260,000 of these a year close the holders that keep an air bellows on the fingers of a therapy glove; each must come off again so that a leaking bellows can be changed. Datum is the bellows' axis at the holder's middle. The bellows is 10.6 mm across for 8.8 mm to each side, but for a waist 8.6 mm across over the middle 6 mm; then its folds begin and bend away from the axis. Below it sits a seat 11.9 mm wide with a lug on either side: 4 mm long, reaching 6.55 mm from the middle, its flat underside 5.8 mm below the axis. The seat's sole is 1.2 mm thick, its top 7.8 mm down and its underside 9; it reaches out under this part's sides only over 2.2 mm at one end, and elsewhere the cloth beside it lies 8.7 mm down. When the finger curls, the bellows lifts this part with up to 20 N. Sweat and disinfectant wipes reach it.

It has to hold 20 N and still open by hand, so it is a snap-on hood in PP, which bends without cracking and stands wipes.

- **Bore:** 10.9 mm, 0.15 clear of the bellows all round. It guides the tube and doesn't pinch it. Over the last 2 mm at each mouth it flares to 11.9, because the folds bend there and a sharp edge would chafe them.
- **Legs:** 0.8 mm thick, ending 0.2 above the sole. To pass the lugs each springs out 0.5 mm; over 5.8 mm of leg that strains it by 1.5 x 0.8 x 0.5 / 5.8² = 1.8%, which PP takes repeatedly. The strain peaks in the corner inside each leg's root, level with the axis, so that corner is rounded by 0.3 mm: this holds the peak to about 1.5 times, or 2.7%, which PP still takes, where a sharp corner would double or triple the strain.
- **Windows:** 4.6 x 1.9 mm, with 0.12 of play under the lug so that it always clicks home.

At 17 mm long it stays clear of the folds. Injection moulding suits the number, and it is fed at a leg's end.

The part in build123d (millimetres):

```python
"""Clip cover."""

import math
from build123d import *

DRAFT, CORE_DRAFT = 1, 0.6  # degrees on walls; the share of it that long core pins and end faces take
ROOT_R = 0.3  # corners of the windows, and inside the legs' roots
FAR = 250  # length of the room that is cut out, well past both ends
CREST_D = 16
CLIP_L = 17
AXIS_H = 9  # from the seat's sole to the bellows' axis
SEAT_WALL = 1.2
CLIP_BORE, COVER_GAP, COVER_LEG_T, FLARE_L = 10.9, 11.9, 0.8, 2  # the bore flares to the legs' gap at each mouth
COVER_D = COVER_GAP + 2 * COVER_LEG_T
COVER_LEG = AXIS_H - SEAT_WALL - 0.2
LUG_L = 4
LUG_H = 1.4
LUG_Z = -5.8
LATCH_PLAY = 0.12
WINDOW_L, WINDOW_H = LUG_L + 0.6, LUG_H + 0.5
WINDOW_Z = LUG_Z - LATCH_PLAY + WINDOW_H / 2


def turned(points, root=0):
    """A solid about z from (diameter, z) points that run anticlockwise; root rounds the inside corners that have room for it."""
    corners = [Vector(d / 2, z) for d, z in points]
    inside = [b for a, b, c in zip(corners, corners[1:], corners[2:]) if (b - a).normalized().cross((c - b).normalized()).Z < -0.9 and min(abs(b - a), abs(c - b)) > 1.1 * root]
    with BuildPart() as solid:
        with BuildSketch(Plane.XZ) as profile:
            with BuildLine():
                Polyline(corners, close=True)
            make_face()
            if root:
                fillet([v for v in profile.vertices() if Vector(v) in inside], root)
        revolve(axis=Axis.Z)
    return solid.part


def slope(length):
    """What a diameter gains by its draft."""
    return 2 * length * math.tan(math.radians(DRAFT))


def cover_rail(length):
    """The room inside a cover: close round the bellows in its middle, and flared at both mouths."""
    mouth = length / 2
    with BuildPart() as rail:
        with BuildSketch(Plane.XZ) as gap:
            Trapezoid(COVER_GAP + slope(COVER_LEG), COVER_LEG, 90 - DRAFT, align=(Align.CENTER, Align.MAX))
            fillet(gap.vertices().sort_by(Axis.Y)[-2:], ROOT_R)  # the legs' roots, where they are strained most
        extrude(amount=FAR / 2, both=True)
        # The bore's seam is turned down into the gap, clear of the rounded roots
        add(Rot(90, 0, 0) * Rot(0, 0, -90) * turned([(0, -FAR / 2), (COVER_GAP, -FAR / 2), (COVER_GAP, -mouth), (CLIP_BORE, FLARE_L - mouth), (CLIP_BORE, mouth - FLARE_L), (COVER_GAP, mouth), (COVER_GAP, FAR / 2), (0, FAR / 2)]))
    return rail.part


length = CLIP_L

rail = cover_rail(length)
with BuildPart() as hood:
    with BuildSketch(Plane.XZ):
        Circle(COVER_D / 2)
        Trapezoid(COVER_D + slope(COVER_LEG), COVER_LEG, 90 - DRAFT, align=(Align.CENTER, Align.MAX))
    extrude(amount=length / 2, both=True)
    with BuildSketch(Plane.XY.offset(-COVER_LEG)):
        Rectangle(CREST_D, length)
    extrude(amount=COVER_LEG + CREST_D / 2, taper=DRAFT * CORE_DRAFT, mode=Mode.INTERSECT)
    add(rail, mode=Mode.SUBTRACT)
    with BuildSketch(Plane.YZ):
        with Locations((0, WINDOW_Z)):
            RectangleRounded(WINDOW_L, WINDOW_H, ROOT_R)
    extrude(amount=CREST_D / 2, both=True, mode=Mode.SUBTRACT)

result = hood.part
```
